- Holds a keyed hub on the end of a small wrist shaft, under an M4 screw in the shaft's end. Three per robot, 1,200 a year.
- Two places: a belt pulley on a 12 mm shaft. The hub stands 0.5 mm beyond the shaft's end, and its keyway is 4 mm wide, with its floor 7.8 mm from the axis.
- Third place: a reducer's input hub on a 14 mm shaft, 2 mm beyond the shaft's end, with a keyway 5 mm wide whose floor lies 9.3 mm from the axis. Here the part goes in through a 24 mm opening, and a sealing cap lies 6.5 mm beyond the hub.
- The keys carry the torque; this part only clamps endwise.
- Grease in the third place, dry air in the others.

One size should serve all three places, and the third one sets it. The washer must cover a keyway whose corners reach 9.63 mm from the axis, which also keeps the key in, and it must pass a 24 mm opening. At 20 mm diameter it overlaps the keyway by 0.7 mm at the middle of its floor and by 0.37 mm at the corners, so it still covers them when it sits 0.25 mm off centre on its screw. It has 2 mm to spare all round on the way in.

The hole is 4.5 mm for the M4 screw. At 2 mm thick, with a 2.2 mm button head, the stack is 4.2 mm high and stays 2.3 mm clear of the sealing cap.

A standard M4 washer is 9 mm across and would fall into either bore. So I cut this one by laser from DC01 sheet and zinc-plate it.

The model, in CadQuery:

```python
"""Shaft washer."""

import cadquery as cq

THICK = 2
RADIUS = 10
CLEAR = 4.5  # the clearance hole of an M4 screw

result = cq.Workplane("XY").circle(RADIUS).circle(CLEAR / 2).extrude(THICK)
```
